A vertical power strip (PDU) hangs in front of a cable channel beside a rack, on two of these arms; 4,000 a year.

The arm is welded to a steel plate, 88.1 mm high and 31.5 mm wide, which is screwed to the rack. Measure from the plate's front face, its outer edge and its mid-height. The four screws lie 24.5 mm inside the outer edge, within 23 mm of mid-height, and are driven from the front with the arm in place.

The PDU's back is 216 mm in front. Its button (neck 6 mm, head 12) rests 35 mm outside the edge and 14 mm below mid-height; it should go in and come off by a 14 mm lift. Cable gates swing outside the edge, up to 142 mm in front of the plate. Rack equipment passes just inside the plate's inner edge.

The PDU weighs 5.5 kg, and 250 N may push it sideways at one button. Cords need tying points.

The gates bar the direct way to the PDU, so the arm runs straight forward within the plate's width and turns outward only at its end, 216 mm out.

The sideways push gives 250 N x 0.216 m = 54 N m at the root. A flat plate would be weak that way, so I fold a channel: 3 mm web, 88.1 mm high, with flanges that bring it to 30 mm wide. Its modulus is about 1,430 mm³, and the stress 38 MPa in S235. At 30 mm the flanges stay 1.5 mm inside the plate's inner edge, clear of the equipment.

The channel opens inward and the end tab turns outward, so a driver reaches all four screws straight along the inside. The tab has a keyhole: 14 mm for the button's head, and a 7 mm slot 14 mm down to the seat.

The flanges stop 9 mm short of the end, so the tab can be bent. Each has five 6 mm holes for ties. It is laser-cut, bent three times, and powder-coated after welding.

CAD program (FreeCAD, mm):

```python
"""PDU arm. A channel that ends in a keyhole tab; web and flanges are welded to the root plate.

The origin is the rack's middle, at the plate's mid-height. Forward is -y and outward -x:
the plate's front face lies at y = -44.1 and its outer edge at x = -257.
"""

import FreeCAD as App
import Part
from FreeCAD import Vector

U = 44.45
PANEL_GAP = 0.8
RACK_X = 258
RACK_Y = 38.1
PLATE_T = 3
TIE_D = 6
TIE_PITCH = 24
BUTTON_HEAD, BUTTON_NECK, KEY_DROP, KEY_PLAY = 12, 6, 14, 1
PDU_ARM_X, PDU_ARM_Y, PDU_ARM_W, PDU_ARM_H, PDU_ARM_END, LEFT_PDU_X = 1 - RACK_X, -260, 30, 2 * U - PANEL_GAP, -316, -292
ROOT_T = 6


def keyhole(depth):
    """A PDU button's neck seats at z = -KEY_DROP; its head goes in above."""
    x, y = LEFT_PDU_X, PDU_ARM_Y
    r = (BUTTON_NECK + KEY_PLAY) / 2
    top = KEY_PLAY / 2
    bottom = top - KEY_DROP
    slot = Part.Wire([
        Part.LineSegment(Vector(x + r, y, bottom), Vector(x + r, y, top)).toShape(),
        Part.Arc(Vector(x + r, y, top), Vector(x, y, top + r), Vector(x - r, y, top)).toShape(),
        Part.LineSegment(Vector(x - r, y, top), Vector(x - r, y, bottom)).toShape(),
        Part.Arc(Vector(x - r, y, bottom), Vector(x, y, bottom - r), Vector(x + r, y, bottom)).toShape(),
    ])
    neck = Part.Face(slot).extrude(Vector(0, depth, 0))
    head = Part.makeCylinder((BUTTON_HEAD + 2 * KEY_PLAY) / 2, depth, Vector(x, y, 0), Vector(0, 1, 0))
    return neck.fuse(head).removeSplitter()


def edge_at(shape, x, y, z):
    """The edge whose middle is nearest to the point."""
    point = Vector(x, y, z)
    return min(shape.Edges, key=lambda e: e.CenterOfMass.distanceToPoint(point))


t, mid, half = PLATE_T, PLATE_T / 2, PDU_ARM_H / 2
root, end = -RACK_Y - ROOT_T, PDU_ARM_Y + mid

# web, bent round into the keyhole tab
z = 3 * t - half
outline = Part.makePolygon([
    Vector(PDU_ARM_X + t, root, z),
    Vector(PDU_ARM_X + t, PDU_ARM_Y, z),
    Vector(PDU_ARM_END, PDU_ARM_Y, z),
    Vector(PDU_ARM_END, PDU_ARM_Y + t, z),
    Vector(PDU_ARM_X, PDU_ARM_Y + t, z),
    Vector(PDU_ARM_X, root, z),
    Vector(PDU_ARM_X + t, root, z),
])
tab = Part.Face(outline).extrude(Vector(0, 0, 2 * (half - 3 * t)))
tab = tab.makeFillet(2 * t, [edge_at(tab, PDU_ARM_X + t, PDU_ARM_Y, 0)])
tab = tab.makeFillet(t, [edge_at(tab, PDU_ARM_X, PDU_ARM_Y + t, 0)])

# channel: web and two flanges
length = root - PDU_ARM_Y - 3 * t
middle = root - length / 2
channel = Part.makeBox(PDU_ARM_W, length, PDU_ARM_H, Vector(PDU_ARM_X, root - length, -half))
channel = channel.makeFillet(2 * t, [edge_at(channel, PDU_ARM_X, middle, s * half) for s in (-1, 1)])
inside = Part.makeBox(PDU_ARM_W - t, length, PDU_ARM_H - 2 * t, Vector(PDU_ARM_X + t, root - length, t - half))
inside = inside.makeFillet(t, [edge_at(inside, PDU_ARM_X + t, middle, s * (half - t)) for s in (-1, 1)])

# cable tie holes through both flanges
ties = [
    Part.makeCylinder(
        TIE_D / 2,
        PDU_ARM_H,
        Vector(PDU_ARM_X + 0.6 * PDU_ARM_W, (root + end) / 2 + i * TIE_PITCH, -half),
    )
    for i in range(-2, 3)
]

result = channel.cut(inside).fuse(tab).removeSplitter().cut(keyhole(t)).cut(ties).removeSplitter()
Part.show(result)
```
